- Holds the upright shaft that turns a soldering head, and ties it to a vertical slide.
- Datum: shaft axis at the level of the shaft's shoulder under the lower bearing; y to the rear, z up.
- Two 6901 bearings, 12 x 24 x 6. The lower one starts at z 0. A wave washer, 1.5 mm high when fitted, preloads its outer ring with 30 N. The spacer between the inner rings is made to suit.
- Slide: flat face at y 39, with M4 threads at x ±18.5, z 8 and 26.
- Room: a cover 22.5 mm ahead of the axis; a switch above z 43.
- Load: up to 7 N in any direction at the iron's tip, 202 mm below the datum; a belt pulls the shaft sideways with up to 66 N at z 70.
- One per robot, 300 a year.

Loads beyond both ends decide the bearing spacing. With the bearings at the two ends of a 34 mm high block, their centres lie 28 mm apart. The belt then loads the upper one with 158 N (66 x 67/28), and 7 N at the tip adds about 51 N at worst, which is light for a 6901.

The block is milled from 6061 in three set-ups: one for each bearing seat, and one from the front for the screw holes. A 21 mm bore between them leaves shoulders 1.5 mm wide for the outer rings. The upper seat is 23.99 mm and holds its ring. The lower is 24.01 mm and 7.5 mm deep, so its ring can slide under the wave washer.

Four M4 screws run from the front through to the slide. Their heads are sunk 19 mm, which keeps the screws to a stock length of 45 mm. The counterbores pass the bearing seats with 2.5 mm of wall.

The front face stands 18 mm ahead of the axis, 4.5 mm inside the cover.

The model, in CadQuery:

```python
"""R housing."""

import cadquery as cq

BOTH = (-1, 1)
CLEARANCE = {3: 3.4, 4: 4.5, 5: 5.5, 6: 6.6, 8: 9}
COUNTERBORE = {3: (6.5, 3.2), 4: (8, 4.4), 5: (10, 5.4), 6: (11, 6.5), 8: (15, 8.6)}  # diameter, depth
LEAD_IN = 0.5
SEAT = 11
BLOCK_15 = dict(top=16, gap=4, width=32, length=42.1, steel=26.7, holes=(20, 25), deep=4)
BLOCK_TOP = SEAT + BLOCK_15["top"]
BEAM_FACE = 183
X_POSE = -200
WING_TOP = 43
Z_FACE = BEAM_FACE - WING_TOP
SLIDER_T = 8
R_AT = (X_POSE, 66, 402)
R_BACK = Z_FACE - BLOCK_TOP - SLIDER_T - R_AT[1]
R_HOUSING, R_HOUSING_FRONT, R_HOUSING_SINK, R_SHOULDER_D = (50, 34), -18, 19, 21
R_HOUSING_SCREWS = [(s * 18.5, z) for s in BOTH for z in (8, 26)]
R_BEARING = (12, 24, 6)
R_SEAT, R_LOOSE_SEAT = 23.99, 24.01  # M7 for the upper bearing; H7 for the lower, which slides under the wave washer
WAVE_GAP = 1.5

width = R_BEARING[2]
height = R_HOUSING[1]

# Stepped bearing bore, as a half section about the Z axis
bore = (
    cq.Workplane("XZ")
    .polyline([
        (0, 0),
        (R_LOOSE_SEAT / 2 + LEAD_IN, 0),
        (R_LOOSE_SEAT / 2, LEAD_IN),
        (R_LOOSE_SEAT / 2, width + WAVE_GAP),
        (R_SHOULDER_D / 2, width + WAVE_GAP),
        (R_SHOULDER_D / 2, height - width),
        (R_SEAT / 2, height - width),
        (R_SEAT / 2, height - LEAD_IN),
        (R_SEAT / 2 + LEAD_IN, height),
        (0, height),
    ])
    .close()
    .revolve(360, (0, 0, 0), (0, 1, 0))
)

housing = (
    cq.Workplane("XY", origin=(0, R_HOUSING_FRONT, 0))
    .box(R_HOUSING[0], R_BACK - R_HOUSING_FRONT, height, centered=(True, False, False))
    .edges("|Z")
    .fillet(2)
    .cut(bore)
)

# Screws enter from the front face
housing = (
    housing.copyWorkplane(cq.Workplane("XZ", origin=(0, R_HOUSING_FRONT, 0)))
    .pushPoints(R_HOUSING_SCREWS)
    .cboreHole(CLEARANCE[4], COUNTERBORE[4][0], R_HOUSING_SINK)
)

result = housing
```
